This is the upright of a six-sided training rig. Heights are from its lower end, which stands on a 6 mm foot plate.

- Accessories need a 75 mm square outside and 22 mm through holes, 75 mm apart, centred on all four faces, from 0.2 to 1.8 m.
- The top is at 2,490 mm, flush with the cross frames' end fittings, which are 425 mm tall.
- M20 bolts pass right through: at 2,465 and 2,115 mm in one direction, at 2,440 and 2,090 mm in the other. Each clamps with 6 kN.
- Midway between each pair of bolts the fittings leave a window for one more accessory hole.

Users hang up to 3 kN on it, and one may swing with 500 N at 2,160 mm. One person must carry it (25 kg with its foot). Yearly need: 1,800.

Stock 75 x 75 x 3 mm square tube in S355 gives the outside that the accessories need. It is sawn to 2,490 mm, drilled in a jig through both walls at once, welded to its foot and powder coated.

Each face has 26 holes at 75 mm pitch, from 152.5 to 2,027.5 mm, and three head holes 175 mm apart. The outer two take bolts and the middle one stays free. All are 22 mm, so one drill does everything and M20 bolts have 2 mm of play. The head holes differ by 25 mm between the two directions, so crossing shanks clear by 5 mm.

The lowest hole is the weak section: 500 × (2,160 − 152.5) / 14,400 = 70 MPa for a swing square to a face, and about 94 MPa towards a corner. The post weighs about 15 kg. Its wall has no support inside, so the bolts must be tightened with a torque wrench.

The part in FreeCAD (millimetres):

```python
"""Post."""

import FreeCAD as App
import Part
from FreeCAD import Vector

TUBE = 75
WALL = 3
TUBE_R = 6  # two walls, as the standard has it; clears the 5 mm inside bend of an end fitting that wraps a corner of the post
HOLE = 22  # ISO 273 clearance for M20 bolts and accessory pegs
POST_L = 2490
HEAD_PITCH = 175  # three head holes a face; the outer two take the bolts
STAGGER = 25  # between the high and the low head holes, so that crossing bolts pass
ROW_COUNT = 26
ROW_PITCH = 75
PLATE_H = 425
HIGH, LOW = STAGGER / 2, -STAGGER / 2  # head holes against the middle of a plate
HEAD_Z = POST_L - PLATE_H / 2  # the middle of the plates above the post's lower end
ROW_Z = [HEAD_Z - HEAD_PITCH - (i + 1) * ROW_PITCH for i in range(ROW_COUNT)]


def post_holes(level):
    """Heights of the holes in one pair of post faces."""
    return [HEAD_Z + level + i * HEAD_PITCH for i in (1, 0, -1)] + ROW_Z


def rounded_bar(width, radius):
    bar = Part.makeBox(width, width, POST_L, Vector(-width / 2, -width / 2, 0))
    return bar.makeFillet(radius, [e for e in bar.Edges if e.BoundBox.ZLength > POST_L / 2])


post = rounded_bar(TUBE, TUBE_R).cut(rounded_bar(TUBE - 2 * WALL, TUBE_R - WALL))
for axis, level in ((Vector(0, 1, 0), HIGH), (Vector(1, 0, 0), LOW)):
    holes = [
        Part.makeCylinder(HOLE / 2, 2 * TUBE, Vector(0, 0, z) - axis * TUBE, axis)
        for z in post_holes(level)
    ]
    post = post.cut(holes)

result = post
Part.show(result)
```
